- This ring joins a removable round cover to the open end of a cast aluminium housing, on a robot's base joint.
- Datum: the cover's seating face, z = 0; the housing's end face is at z = 13.
- Housing: 170 mm outside, bored 156 mm for 12 mm depth, so its wall is 7 mm there.
- Cover: 200 mm across and 7 mm thick, with eight 4.5 mm holes on a 188 mm circle for M4 × 16 screws. Its spigot, 147.9 mm and 4.5 mm long, carries an O-ring that needs a smooth 148 mm bore.
- Load: the cover's weight and the pull of lifting it off. The cover comes off for service; the ring stays.
- Paper dust outside, electronics inside.
- 40 a year.

The cover's screws lie on a 188 mm circle, outside the 170 mm housing, so they need a rim of their own. The rim is 200 mm across and 8 mm thick, with eight M4 threads right through it. They lie outside the O-ring's bore, so no hole passes the seal.

Behind the rim a 176 mm collar, 5 mm long, rests on the housing's end face. A spigot of 155.94 mm, 8 mm long, enters the bore with 0.06 mm of play for adhesive. That bond covers about 3,900 mm², ample for a cover's weight, and needs no fasteners in the thin wall.

The 148 mm bore runs straight through, with a lead-in at the cover's end so that the O-ring is not cut. All of it is round, so I turn it from 6061 tube, which wastes less than solid bar, and drill it in a jig.

CAD program (CadQuery, mm):

```python
"""Base cover ring."""

import cadquery as cq

BOND = 0.06  # bonded seats
LEAD_IN = 0.6
mouth_d = 156
d, bore, pcd, count, start, m = 200, 148, 188, 8, 22.5, 4
RING_SPIGOT = 8
t, collar_d, collar_l = 8, 176, 5
spigot = mouth_d - BOND

inner_edge = cq.selectors.RadiusNthSelector(0)

# flange, collar and spigot
ring = (
    cq.Workplane("XY")
    .circle(d / 2)
    .extrude(t)
    .faces("<Z").edges().chamfer(0.4)
    .faces(">Z").edges().chamfer(0.8)
    .faces(">Z").workplane()
    .circle(collar_d / 2)
    .extrude(collar_l)
    .faces(">Z").edges().chamfer(0.8)
    .faces(">Z").workplane()
    .circle(spigot / 2)
    .extrude(RING_SPIGOT)
    .faces(">Z").edges().chamfer(LEAD_IN)
)

# bore
ring = (
    ring.faces(">Z").workplane()
    .hole(bore)
    .faces("<Z").edges(inner_edge).chamfer(LEAD_IN)
    .faces(">Z").edges(inner_edge).chamfer(0.3)
)

# tapped holes for the cover's screws
result = (
    ring.faces("<Z").workplane()
    .polarArray(pcd / 2, start, 360, count)
    .hole(m)
)
```
